Nine links in a sensing glove consist of two side bars with a flat cable moving below them, and each needs a cover over its top and sides so that nothing reaches the cable from above. Measured from the line through the link's two pivots, the bars are 11.2 mm over their outer faces and reach 1.5 mm above and below it; the pivots are 20.5 mm apart on six of the links and 25 mm on three, each with a boss of 4.6 mm diameter whose screw must stay within reach, and one cover has to suit both lengths. It bears only handling, and 1,800 are needed a year, enough for a mould.

One shape at 1,800 a year justifies a mould, so the cover is a plain channel in PC-ABS that comes off its core in a straight pull. It has no undercut, both ends are open, and all faces along the pull have 0.6° of draft.

The longer link sets the length. At 18 mm the cover ends 3.5 mm from each pivot, 1.2 mm clear of the bosses, so every screw can be turned with the cover in place. The barrels that turn between the bars reach 2.8 mm from their pivots, which leaves a slit of 0.7 mm at each end. A piece of 13.5 mm would fit the shorter link as it is, but on the longer one it would end 5.75 mm from each pivot, and at each end an opening 3 mm long and 8.2 mm wide would leave the cable bare from above.

On the shorter link the whole piece would end 1.25 mm from each pivot and run into the bosses, which reach 2.3 mm. For the six shorter links, 1,200 pieces a year, 4.5 mm is therefore cut off one end against a stop before the cover is glued on. The 13.5 mm that remain sit in the middle and again end 3.5 mm from each pivot, with the same slit of 0.7 mm.

Roof and sides are 1.1 mm thick throughout, which lets them cool evenly. The mouth is 11.4 mm wide over bars of 11.2, which leaves a thin film for glue, and the roof rests on the bars. The sides reach 3 mm below the pivot line, 1.5 mm past the bars, so that no edge of a bar lies open at the side. The long top edges are rounded by 0.9 mm.

CAD program (CadQuery, mm):

```python
"""Link cover."""

import cadquery as cq

BAR_FACE = 5.6  # outer face of a side bar
BAR = 3.0  # depth of a bar
COVER_DRAFT = 0.6
LINK_COVER_END, LINK_COVER_WALL, LINK_COVER_SKIRT, LINK_COVER_HALF = 3.5, 1.1, 3.0, BAR_FACE + 0.1


def link_channel(front):
    return (
        cq.Workplane("ZX")
        .workplane(offset=-LINK_COVER_SKIRT)
        .rect(2 * LINK_COVER_HALF, front)
        .extrude(LINK_COVER_SKIRT + BAR / 2, taper=COVER_DRAFT)
    )


front = 25  # the longer link sets the length; for the shorter one 4.5 mm is cut off

cover = (
    cq.Workplane("ZX")
    .workplane(offset=-LINK_COVER_SKIRT)
    .rect(2 * (LINK_COVER_HALF + LINK_COVER_WALL), front - 2 * LINK_COVER_END)
    .extrude(LINK_COVER_SKIRT + BAR / 2 + LINK_COVER_WALL, taper=COVER_DRAFT)
    .faces(">Y")
    .edges("<Z or >Z")
    .fillet(LINK_COVER_WALL * 0.8)
    .cut(link_channel(front))
)

result = cover
```
